A hand-turned worm sets the angle of an indexing head's spindle. Design the wheel that it drives. Axial positions are from the plane of the worm's axis, with the chuck in front.
- One turn of the worm gives 4 degrees.
- The worm is steel, single start, right-hand, module 1.5, 25 mm pitch diameter and 28 mm outside. Its flanks lean 20 degrees in axial section. Its axis crosses the spindle's at 90 degrees, 80 mm away.
- For free turning the worm moves to 84 mm away and 4 mm forward, and must then clear the wheel.
- The spindle has a 98.02 mm seat and a shoulder 7 mm in front. In the shoulder are six M6 threads on a 114 mm circle, and a 6 mm dowel midway between two of them.
- The housing has a 146 mm bore and a wall 9 mm behind.
- A light cut puts 60 N m on the spindle. Lubrication is by hand oiling.
- 600 are needed a year.

Four degrees a turn from a single-start worm means 90 teeth. At module 1.5 the pitch diameter is 135 mm, which fits the 80 mm centre distance. The 60 N m cut loads the teeth with 60 / 0.0675 = 890 N while they slide, so the wheel is aluminium bronze against the steel worm. It is turned from cast tube, and the teeth are cut on the finished bore to run true with it.

The gaps wrap round the worm, which spreads the contact across the 14 mm face. A full throat would rise to 71.5 mm radius at the edges and foul the worm when it is moved away. Turning the outside to 139 mm leaves 84 − 14 − 69.5 = 0.5 mm.

The 98 mm bore is a tight fit on its seat. The wall is only 2 mm behind the wheel, so the screw heads are sunk 7 mm deep. Their counterbores leave 2.9 mm of bronze under the tooth gaps.

The model, in build123d:

```python
"""Worm wheel."""

from math import atan2, cos, degrees, hypot, pi, radians, sin, sqrt, tan
from build123d import *

EDGE = 0.5
CLEAR = {4: 4.5, 5: 5.5, 6: 6.6, 8: 9, 10: 11, 12: 12.5}
SUNK = {5: 10, 6: 11, 8: 14, 10: 17}


def polar(r, angle, aside=0):
    a = radians(angle)
    return r * cos(a) - aside * sin(a), r * sin(a) + aside * cos(a)


def up(z):
    return Pos(0, 0, z)


def circle_of(d, count, start=0):
    return [polar(d / 2, start + 360 * k / count) for k in range(count)]


def steps(z, *lands, bore=False, edge=EDGE):
    """The outline (r, z) of a shaft or bore from z upward, edges broken. A land is (d, end) or a cone (d, d, end)."""
    air = 1000 if bore else 0
    corners, outline = [Vector(air, z)], []
    for *d, end in lands:
        corners += [p for p in (Vector(d[0] / 2, z), Vector(d[-1] / 2, end)) if p != corners[-1]]
        z = end
    corners.append(Vector(air, z))
    for a, b, c in zip(corners, corners[1:], corners[2:]):
        u, v = (b - a).normalized(), (c - b).normalized()
        outline += [b - u * edge, b + v * edge] if u.cross(v).Z * (-1 if bore else 1) > 0.9 else [b]
    return [(round(p.X, 4), round(p.Y, 4)) for p in outline]


MODULE, TEETH, WORM_D, FLANK, BACKLASH = 1.5, 90, 25, 20, 0.05
LEAD = pi * MODULE
WORM_Y = (MODULE * TEETH + WORM_D) / 2
WHEEL_D, WHEEL_W, WHEEL_SEAT, WHEEL_PCD, THROAT_R = 139, 14, 98, 114, WORM_D / 2 - MODULE
WHEEL, WHEEL_BORE = steps(-WHEEL_W / 2, (WHEEL_D, WHEEL_W / 2)), steps(-WHEEL_W / 2, (WHEEL_SEAT, WHEEL_W / 2), bore=True)
DOWEL = (6, 20)
WHEEL_DOWEL = polar(WHEEL_PCD / 2, 30)


def turned(outside, bore=None, mode=Mode.ADD, at=(0, 0)):
    with BuildSketch(Plane.XZ) as half:
        Polygon(*outside, *(bore or [(0, outside[0][1]), (0, outside[-1][1])])[::-1], align=None)
    revolve(Pos(*at) * half.sketch, Pos(*at).z_axis, mode=mode)


def rod(d, z0, z1, *places, mode=Mode.ADD):
    with Locations(*places or [(0, 0)]), Locations(up((z0 + z1) / 2)):
        Cylinder(d / 2, abs(z1 - z0), mode=mode)


def hole(d, z0, z1, *places):
    rod(d, z0, z1, *places, mode=Mode.SUBTRACT)


def sunk(d, seat, z0, z1, *places):
    """Holes from z0 to z1 for cap screws, counterbored from z1 to the seat."""
    hole(CLEAR[d], z0, z1, *places)
    hole(SUNK[d], seat, z1, *places)


def wheel_flank(side, h, z):
    """The point of the wheel that the worm's flank touches, h outside the pitch line and z beside the middle plane."""
    r, rise, lean, reach = MODULE * TEETH / 2, LEAD / (2 * pi), tan(radians(FLANK)), WORM_D / 2 - h
    at = hypot(reach, z)
    along = side * (LEAD / 4 + BACKLASH / 2 + (WORM_D / 2 - at) * lean) + rise * atan2(z, reach)
    contact = -h / (side * lean * reach / at + rise * z / at ** 2)
    return polar(r + h, degrees((along - contact) / r), contact)


def wheel_gap(z):
    """A section of the gap that wraps round the worm."""
    root, top = WORM_D / 2 - sqrt((WORM_D / 2) ** 2 - z ** 2) - 1.4 * MODULE, 1.5 * MODULE
    left, right = ([wheel_flank(side, h, z) for h in (root, (root + top) / 2, top)] for side in (1, -1))
    with BuildSketch(Plane.XY.offset(z), mode=Mode.PRIVATE) as gap:
        with BuildLine():
            ThreePointArc(*right)
            Line(right[2], left[2])
            ThreePointArc(*left[::-1])
            Line(left[0], right[0])
        make_face()
    return gap.sketch


gap = loft([wheel_gap(k * (WHEEL_W + 1) / 6) for k in range(-3, 4)])
with BuildPart() as part:
    turned(WHEEL, WHEEL_BORE)
    Torus(WORM_Y, THROAT_R, mode=Mode.SUBTRACT)
    with PolarLocations(0, TEETH, 90):
        add(gap, mode=Mode.SUBTRACT)
    hole(DOWEL[0], -WHEEL_W, WHEEL_W, WHEEL_DOWEL)
    sunk(6, 0, WHEEL_W / 2, -WHEEL_W / 2, *circle_of(WHEEL_PCD, 6))

result = part.part
```
